- Hinge pin of a crane's folding stabiliser arm, which is swung by hand.
- Measured down the pin from the top of the upper lug: lug 0 to 12 mm, arm bushes 12.5 to 29 and 175 to 191.5 mm, lower lug 192 to 204 mm.
- Both lugs are reamed to 25 mm, and the bushes run on 25 mm.
- Worst load: 6 kN up on the foot, about 630 mm out, which puts some 20 kN sideways into each lug.
- The arm's lock circles above the upper lug; stay within 40 mm of the axis there.
- It must come out upward for service, and must not work loose.
- Mud and rain.
- Needed: 300 a year, two for each crane.

Between the middle of a lug and the middle of its bush are about 15 mm, so the pin bends with 20 kN × 15 mm = 300 N m. On 25 mm that is about 200 MPa, which 42CrMo4 carries easily. Shear is only 20,000 / 376 = 53 MPa, even beside the bolt's thread in the lower end.

It is a plain turned part, zinc-plated. The shank is 24.95 mm, so it slides through reamed lugs and bushes. A 33 mm head, 5 mm high, rests on the upper lug and lets the pin be drawn upward.

The shank is 204.5 mm long, half a millimetre more than the lugs measure outside. A washer bolted to the end therefore seats on the pin and not on the lug, and can't squeeze the fork. For that bolt the end has an M12 thread 23 mm deep. A 1 mm chamfer leads the pin into the bushes.

CAD program (build123d, mm):

```python
"""Arm pin. A headed pin that a washer and a bolt keep in."""

import math
from build123d import *

PITCH = {3: 0.5, 4: 0.7, 5: 0.8, 6: 1, 8: 1.25, 10: 1.5, 12: 1.75, 16: 2, 20: 2.5}
PIN_PLAY = 0.05
LEAD_IN = 1
PIN_FLOAT = 0.5
PIN_HEAD = 5
PIN_COLLAR = 8
END_BOLT = (12, 20)
END_TAPPED = 23
END_DRILLED = 28
ARM_HALF = 88
LUG_T = 12
LUG_PLAY = 2
LUG_Z = ARM_HALF + LUG_PLAY + LUG_T / 2


def closed_face(bits):
    """A face from corners in order; each is a point, a bevel's two ends, or an arc's three points."""
    edges = []
    for bit, following in zip(bits, bits[1:] + bits[:1]):
        if len(bit) > 1:
            edges.append(Edge.make_three_point_arc(*bit) if len(bit) == 3 else Edge.make_line(*bit))
        if (bit[-1] - following[0]).length > 1e-5:
            edges.append(Edge.make_line(bit[-1], following[0]))
    return Face(Wire(edges))


def cornered(points, radii):
    bits = []
    for k, (corner, r) in enumerate(zip(points, radii)):
        u, v = (points[k - 1] - corner).normalized(), (points[(k + 1) % len(points)] - corner).normalized()
        half = math.radians(u.get_angle(v)) / 2
        back = r / math.tan(half) if r > 0 else -r
        crown = [corner + (u + v).normalized() * (r / math.sin(half) - r)] if r > 0 else []
        bits.append([corner + u * back, *crown, corner + v * back] if r else [corner])
    return closed_face(bits)


def outline(points):
    """A polygon. A point's third number rounds that corner, or bevels it if it is negative."""
    return cornered([Vector(*p[:2]) for p in points], [p[2] if len(p) > 2 else 0 for p in points])


def turned(profile, mode=Mode.ADD):
    """Revolves a profile (r, z) about z."""
    revolve(Plane.XZ * outline(profile), Axis.Z, mode=mode)


def end_hole(z, d=END_BOLT[0], way=1):
    """The tapped hole for an end bolt, in an end at z that faces down (way 1) or up."""
    r, core, tapped_to, drilled_to = d / 2, round(d - PITCH[d], 1) / 2, z + way * END_TAPPED, z + way * END_DRILLED
    return [(r, z), (r, tapped_to), (core, tapped_to), (core, drilled_to), (0, drilled_to)]


ARM_GRIP = 2 * LUG_Z + LUG_T
d = 25
grip = ARM_GRIP

r, head, end = (d - PIN_PLAY) / 2, (d + PIN_COLLAR) / 2, -grip - PIN_FLOAT
with BuildPart() as pin:
    turned([(0, PIN_HEAD), (head, PIN_HEAD, -LEAD_IN), (head, 0), (r, 0), (r, end, -LEAD_IN), *end_hole(end)])

result = pin.part
```
